The yoke turns with a robot's neck and carries its nodding axis. Datum: where the axes cross; x along the tilt axis, y back, z up.

- Below: a spindle hub, top at z −59, 17 mm spigot 4 high, four M3 threads on a 24 mm circle. A 3 mm dowel at (0, 18) drives a gear below; an M3 stop screw goes at (0, 29).
- Neck post: 31 mm over its trunnions, in two flanged bearings, 5 × 14 × 5 with 16 mm flanges, seated at x 19.5 and −18.9. A 17 mm wave washer lies under the left flange.
- Servo: 20 × 34 mm, back at x −16, shaft at y 20.2, z −26.8; holes for 2 mm tapping screws on 16 × 30, centred 7.5 below the shaft. Its 28-tooth pinion drives a sector of a 56-tooth gear on the post, module 0.8.
- Stop: a 5.5 mm screw head, x 15 to 18, swings ±23° about −53° at 17.5 radius.
- A 3 mm lead is tied at x −14.5, y −10, z −41.

Keep within 41 mm of the pan axis, and within a ball of 24 mm radius near the top. Tilt torque peaks at 1.4 N·m. 100 a year.

Two cheeks on a floor are most of a box tube, so I start from 80 × 40 mm tube with 4 mm walls, take the top off and mill the rest. The cheeks stand 32 mm apart and leave the post 0.5 mm a side.

Tube walls stray, and cheeks spring once the top is gone. So no fit rests on them: both bearing faces are spot-faced afterwards, measured from the floor's 17 mm bore. The right seat is 13.99 mm for a press fit and locates the head. The left is 14.02 mm, so the washer can slide its bearing.

The crowns have 16 mm radius and 3 mm bevels. Their corners then lie 23.9 mm from the centre, just inside the ball. Lower down the yoke widens to carry the servo; its farthest corner, at x 20 and y 34, is 39.4 mm from the pan axis.

Three 2.5 mm dowels nest the servo and take the tooth force sideways and downward. All three bear in line with its shaft, and none lies above it. So the four small screws still hold its twist, 0.78 N·m at the peak with a tenth lost in the gears, and an upward push of 22 N: about 16 N across each. The teeth also tip the servo, as they mesh 29 mm out from its cheek. Their 71 N sideways, 28 mm out from the dowels, pulls two screws 18 mm from the case's edge with 55 N each, and the upward push adds 10 N. That makes 65 N on the worst screw; 4 mm deep in plastic, a 2 mm screw holds a few hundred. A 6.5 mm arc slot in the right cheek is the tilt stop. Two 3 mm holes take the lead's tie.

The model, in OpenSCAD:

```openscad
// Tilt yoke. The origin is where the pan and tilt axes cross.

$fn = 96;
EPS = 0.01;

NECK_Z = 215;                  // height above the table at which pan and tilt cross; the part's own z = 0
TILT_RANGE = 20;
OVERRUN = 3;
PLATE_T = 3;
LEAD_IN = 0.5;
EDGE_BREAK = 0.3;
SLIP = 0.2;
M3 = 3;
CLEAR_M2 = 2.4;
CLEAR_M3 = 3.4;
DOWEL = [3, 10];
SMALL_DOWEL = [2.5, 6];
PRESS = 0.01;
SNUG = 0.02;
TIE = [2.5, 1];
TIE_HOLE = 3;
HEAD_M3 = 5.5;
FRAME_TOP = 143;
LEAD_D = 3;
MODULE = 0.8;
PINION_TEETH = 28;
WHEEL_TEETH = 56;
CENTRES = MODULE * (PINION_TEETH + WHEEL_TEETH) / 2;
SERVO = [20, 34, 23];          // Dynamixel XC330 case
SERVO_NOSE = 9.5;
SERVO_HOLES = [16, 30];
SERVO_PLAY = 0.1;
PAN_BEARING = [20, 32, 7];
SPACER_H = 4;
WAVE_GAP = 2;
LIP_H = 4;
JOURNAL_L = 2 * PAN_BEARING[2] + SPACER_H;
BLOCK_H = LIP_H + JOURNAL_L + WAVE_GAP;
BLOCK_Z = FRAME_TOP - PLATE_T - BLOCK_H;
SPINDLE_SEAT = 10;
SPIGOT_D = 17;
SPINDLE_PCD = 24;
HUB_H = 8;
WHEEL_DOWEL = [0, 18];
SPINDLE_Z = BLOCK_Z + LIP_H + JOURNAL_L;
WHEEL_Z = SPINDLE_Z + SPINDLE_SEAT;
YOKE_Z = WHEEL_Z + HUB_H;
YOKE_W = 40;
YOKE_WALL = 4;
YOKE_FRONT = -18;
YOKE_BACK = 34;
YOKE_SHOULDER = 15;
YOKE_TIE = [-10, -41];
YOKE_CROWN = 16;               // the cheeks' bevelled crowns complete the neck's ball at both sides
YOKE_FLANK = 28;
YOKE_BEVEL = 3;
YOKE_FILLET = 6;
PAN_STOP_R = 29;
TILT_STOP_R = 17.5;
STOP_SLOT = 6.5;
TILT_BEARING = [5, 14, 5];
FIXED_SEAT = TILT_BEARING[1] - PRESS;      // the right bearing locates the head; the left one slides in its cheek
FLOATING_SEAT = TILT_BEARING[1] + SNUG;
WASHER_GAP = 0.6;
SPOT_D = 18;                   // both cheeks are spot-faced from the pan axis, so that no fit rests on the tube's own faces
FLANGE_X = 19.5;
SPOT_X = [FLANGE_X, FLANGE_X - WASHER_GAP];    // right, left
MESH_ANGLE = -53;

function polar(r, angle) = [r * cos(angle), r * sin(angle)];

function grid(size, centre = [0, 0]) =
    [for (sy = [-1, 1], sx = [-1, 1]) centre + [sx * size[0], sy * size[1]] / 2];

function ring(pcd) = [for (k = [0:3]) polar(pcd / 2, 45 + 90 * k)];

SERVO_SCREWS = grid(SERVO_HOLES, [0, SERVO_NOSE - SERVO[1] / 2]);

YOKE_DROP = NECK_Z - YOKE_Z;
NEST = (SMALL_DOWEL[0] + SERVO_PLAY) / 2;      // three dowels nest the tilt servo: one at each side of its shaft, one under its tail
SERVO_NEST = [[-SERVO[0] / 2 - NEST, 0], [SERVO[0] / 2 + NEST, 0], [0, SERVO_NOSE - SERVO[1] - NEST]];
TILT_SERVO_SCREWS = [for (p = SERVO_SCREWS) polar(CENTRES, MESH_ANGLE) + p];
TILT_SERVO_DOWELS = [for (p = SERVO_NEST) polar(CENTRES, MESH_ANGLE) + p];
YOKE_TIE_HOLES = [for (side = [-1, 1]) YOKE_TIE + [0, side * (LEAD_D / 2 + TIE[1] - SLIP)]];
STOP_SWING = TILT_RANGE + OVERRUN - (STOP_SLOT - HEAD_M3) / 2 / TILT_STOP_R * 180 / PI;

// Stands a profile drawn in (y, z) upright, with its thickness along x.
module upright() {
    rotate([90, 0, 90]) children();
}

// A convex profile across the full width, bevelled all round at both sides.
module bevelled() {
    upright() hull() {
        linear_extrude(YOKE_W - 2 * YOKE_BEVEL, center = true) children();
        linear_extrude(YOKE_W, center = true) offset(delta = -YOKE_BEVEL) children();
    }
}

// A round crown on two flanks, which run on past the foot of the tube.
module crown() {
    touch = polar(YOKE_CROWN, YOKE_FLANK);
    base = touch[0] + (touch[1] + 2 * YOKE_DROP) * tan(YOKE_FLANK);
    hull() {
        circle(YOKE_CROWN);
        polygon([touch, [-touch[0], touch[1]], [-base, -2 * YOKE_DROP], [base, -2 * YOKE_DROP]]);
    }
}

// The shoulders run on past both ends of the tube.
module shoulders() {
    far = YOKE_BACK + 2 * YOKE_FILLET;
    translate([-far, -2 * YOKE_DROP]) square([2 * far, 2 * YOKE_DROP - YOKE_SHOULDER]);
}

// The hollow between the back flank and its shoulder; the bevel widens it at both sides.
module shoulder_fillet() {
    touch = polar(YOKE_CROWN, YOKE_FLANK);
    foot = touch[0] + (touch[1] + YOKE_SHOULDER) * tan(YOKE_FLANK);
    reach = 3 * YOKE_FILLET;
    translate([0, foot + YOKE_FILLET * tan((90 - YOKE_FLANK) / 2), YOKE_FILLET - YOKE_SHOULDER])
        difference() {
            upright() linear_extrude(YOKE_W, center = true)
                polygon([[0, 0], polar(reach, 180 + YOKE_FLANK), [0, -reach]]);
            rotate([0, 90, 0]) cylinder(h = YOKE_W + 2 * EPS, r = YOKE_FILLET, center = true);
            for (side = [-1, 1])
                rotate([0, side * 90, 0]) translate([0, 0, YOKE_W / 2 - YOKE_BEVEL])
                    cylinder(h = YOKE_BEVEL + EPS, r1 = YOKE_FILLET, r2 = YOKE_FILLET + YOKE_BEVEL + EPS);
        }
}

// The arc in which the head of the sector's stop screw swings.
module stop_slot() {
    steps = 32;
    angles = [for (i = [0:steps]) MESH_ANGLE - STOP_SWING + 2 * STOP_SWING * i / steps];
    polygon(concat(
        [for (i = [0:steps]) polar(TILT_STOP_R + STOP_SLOT / 2, angles[i])],
        [for (i = [steps:-1:0]) polar(TILT_STOP_R - STOP_SLOT / 2, angles[i])]
    ));
    for (a = [angles[0], angles[steps]])
        translate(polar(TILT_STOP_R, a)) circle(d = STOP_SLOT);
}

// A bearing seat with its spot face and broken edge, in the cheek that z points at.
module bearing_seat(seat, spot_x) {
    translate([0, 0, YOKE_W / 2 - YOKE_WALL - EPS])
        cylinder(h = YOKE_WALL + EPS, d = seat);
    translate([0, 0, spot_x - EDGE_BREAK])
        cylinder(h = EDGE_BREAK + EPS, r1 = seat / 2, r2 = seat / 2 + EDGE_BREAK + EPS);
    translate([0, 0, spot_x])
        cylinder(h = YOKE_W / 2 - spot_x + EPS, d = SPOT_D);
}

module side_holes(spots, d) {
    upright() translate([0, 0, -YOKE_W]) linear_extrude(YOKE_W)
        for (p = spots) translate(p) circle(d = d);
}

module floor_holes(spots, d) {
    for (p = spots)
        translate([p[0], p[1], -YOKE_DROP - EPS]) cylinder(h = YOKE_WALL + 2 * EPS, d = d);
}

module yoke() {
    difference() {
        intersection() {
            union() {
                bevelled() crown();
                bevelled() shoulders();
                shoulder_fillet();
            }
            translate([-YOKE_W / 2, YOKE_FRONT, -YOKE_DROP])
                cube([YOKE_W, YOKE_BACK - YOKE_FRONT, 2 * YOKE_DROP]);
        }
        translate([YOKE_WALL - YOKE_W / 2, -2 * YOKE_BACK, YOKE_WALL - YOKE_DROP])
            cube([YOKE_W - 2 * YOKE_WALL, 4 * YOKE_BACK, 2 * YOKE_DROP]);

        rotate([0, 90, 0]) bearing_seat(FIXED_SEAT, SPOT_X[0]);
        rotate([0, -90, 0]) bearing_seat(FLOATING_SEAT, SPOT_X[1]);

        upright() linear_extrude(YOKE_W) stop_slot();

        side_holes(TILT_SERVO_SCREWS, CLEAR_M2);
        side_holes(TILT_SERVO_DOWELS, SMALL_DOWEL[0] - PRESS);
        side_holes(YOKE_TIE_HOLES, TIE_HOLE);

        floor_holes([[0, 0]], SPIGOT_D);
        floor_holes(ring(SPINDLE_PCD), CLEAR_M3);
        floor_holes([[0, PAN_STOP_R]], M3);
        floor_holes([WHEEL_DOWEL], DOWEL[0] - PRESS);
        translate([0, 0, -YOKE_DROP - EPS])
            cylinder(h = LEAD_IN + EPS, r1 = SPIGOT_D / 2 + LEAD_IN + EPS, r2 = SPIGOT_D / 2);
    }
}

yoke();
```
